- Holds a glass code disc and a ring magnet on the tail of a motor shaft, at up to 5000 rpm.
- Datum: the shaft's end face, rearward positive, in mm.
- Shaft tail: 7.99 diameter, from -7.45 to 0, tapped M3 in its end. A cap screw with a 5.5 head clamps the hub.
- Shim on the end face: 3 x 6 ring, nominally 0.5 thick, chosen to set the disc's height.
- Code disc: 27 outside, 10 bore, 1 thick, front face at 2.8. It is centred by camera and glued.
- Ring magnet: 14 outside, 10 bore, 1.2 thick, glued behind the disc. Its field must not be shunted.
- Fixed parts: a 14.6 bore around the hub up to -1; a circuit board at 5.4, with a 7 hole for the screw head; a light sensor on the board's front, its face at 4, which needs a 0.2 gap to the disc; a light beam beyond 9 radius.
- 10,000 pieces a year.

Run-out of the disc becomes angle error, so the bore and the disc's seat must agree. I turn the hub from 6061 bar, the 8 mm bore first and the seat true to it. Aluminium also leaves the ring magnet's field alone.

The bore is 4.5 mm deep. With the 0.5 mm shim at its bottom, the shaft reaches 4 mm in and guides the hub over 3.4 mm between the chamfers. A 2.3 mm floor then puts the seat at 2.8 mm. The body is 11 mm across, 1.8 mm clear of the fixed bore, and widens to a 15 mm flange only beyond it. That flange backs the glass and stays clear of the light beam.

The nose is 9.94 mm across, leaving 0.03 mm all round for glue and for nudging the disc true. It ends flush with the magnet, 0.4 mm short of the board. A 6 mm pocket takes the screw head.

The part in build123d (millimetres):

```python
"""Encoder hub. z = 0 is its open end, 4 in front of the shaft's end face; z runs rearward.

SHAFT_END and the sizes that end in _AT are measured from the motor's mounting face.
"""

from build123d import *

LEAD_IN = 0.3
M3_CLEAR = 3.4
GLUE = 0.06  # on the diameter
TAIL_D = 8
SHAFT_END = 131
ENCODER_BOARD_AT = 136.4
ENCODER_HUB_D, ENCODER_HUB_AT, ENCODER_FLANGE_D, ENCODER_FLANGE_T = 11, 127, 15, 1.5
CODE_DISC_BORE = 10
CODE_DISC_T = 1
TURN_MAGNET_T = 1.2
HUB_SCREW_POCKET = 6
SENSOR_H = 1.4
OPTICAL_GAP, SHIM_T = 0.2, 0.5  # the shim under the hub is chosen in steps of 0.05 to give this gap
CODE_DISC_AT = ENCODER_BOARD_AT - SENSOR_H - OPTICAL_GAP - CODE_DISC_T


def section(points):
    """A half section of (diameter, z) points, to be revolved about Z."""
    with BuildSketch(Plane.XZ) as sketch:
        with BuildLine():
            Polyline([(d / 2, z) for d, z in points], close=True)
        make_face()
    return sketch.sketch


def turned(points):
    with BuildPart() as part:
        revolve(section(points), Axis.Z)
    return part.part


HUB_SEAT, HUB_FLANGE = SHAFT_END + SHIM_T - ENCODER_HUB_AT, CODE_DISC_AT - ENCODER_HUB_AT
HUB_TOP = HUB_FLANGE + CODE_DISC_T + TURN_MAGNET_T

nose, flange_from = CODE_DISC_BORE - GLUE, HUB_FLANGE - ENCODER_FLANGE_T

result = turned([(TAIL_D + 2 * LEAD_IN, 0), (ENCODER_HUB_D, 0), (ENCODER_HUB_D, flange_from), (ENCODER_FLANGE_D, flange_from),
               (ENCODER_FLANGE_D, HUB_FLANGE), (nose, HUB_FLANGE), (nose, HUB_TOP - LEAD_IN), (nose - 2 * LEAD_IN, HUB_TOP),
               (HUB_SCREW_POCKET, HUB_TOP), (HUB_SCREW_POCKET, HUB_FLANGE), (M3_CLEAR, HUB_FLANGE), (M3_CLEAR, HUB_SEAT),
               (TAIL_D, HUB_SEAT), (TAIL_D, LEAD_IN)])
```
